Inside each front coil spring of a robotic mower, this part ends the upward travel of the wheel softly. It sits on the spring's lower seat over a peg that is 7 mm across at its foot, 6.6 mm at its top and 14.3 mm high; the spring's bore is 17 mm, and a flat metal face 10.6 mm across stands 36 mm above the seat at rest. The seat swings up with the wheel's arm, about a pivot 53 mm to its side, and is tilted by 7 degrees when the stop first touches. The stop must stay untouched for the first 6 mm of closing, then carry about 320 N in a hard landing before another 4.5 mm brings metal to metal; it works outdoors, and 120,000 are needed a year.

Rising force over a few millimetres is a job for a rubber block. I choose natural rubber, which stands repeated squeezing well, pressed in a hard grade of 80 Shore A. Outdoors, ozone cracks natural rubber where it stays stretched, as it does over the peg, so the compound must contain an antiozonant and wax.

The height follows from the free travel: 29.8 mm leaves 6.2 mm under the metal face. The seat's tilt takes some of this: it lifts the outer edge of the stop's top by about 0.5 mm and lowers the middle by about 0.2 mm, so the stop touches after about 5.9 mm, just short of the 6 mm asked for. The height must come down to 29.5 mm, which brings the free travel just over 6 mm. The peg fills only the middle of the lower 14.3 mm; the ring of rubber around it stands on the seat and gives way too. A squeeze of 4 mm is therefore between 13%, if the full height shares it, and 26%, if the 15 mm of solid rubber above the peg takes it all. On a section of 140 to 160 mm² that makes about 130 to 280 N at 70 Shore A (modulus about 5.5 MPa), which is too little, and about 220 to 480 N at 80 Shore A (about 9.4 MPa). Whether it gives the full 320 N there is to be tested, since hardness scatters between batches.

The foot is 16.6 mm across, which centres it in the spring's 17 mm bore. From there it tapers to 12 mm, which leaves 2.5 mm all round at the top for the rubber to bulge. The seat's tilt uses this up on one side: at first touch the stop's top has swung about 3.5 mm toward the pivot, while the spring bends only about 1 mm with it, so next to nothing is left to the coils there. Whether the stop rubs or jams on them belongs in the same test, made with the seat tilted. The blind hole is 6.5 mm, tighter than the peg, and holds the stop without glue.

The model, in FreeCAD:

```python
"""Bump stop."""

import FreeCAD as App
import Part
from FreeCAD import Vector

lower = Part.makeCone(8.3, 7.3, 16)
upper = Part.makeCone(7.3, 6, 29.8 - 16, Vector(0, 0, 16))
stop = lower.fuse(upper).removeSplitter().Solids[0]

# Round the top rim
rim = [e for e in stop.Edges if isinstance(e.Curve, Part.Circle) and e.CenterOfMass.z > 29.7]
stop = stop.makeFillet(1.5, rim)

# Blind bore from below
stop = stop.cut(Part.makeCylinder(3.25, 14.6))

result = stop
Part.show(result)
```
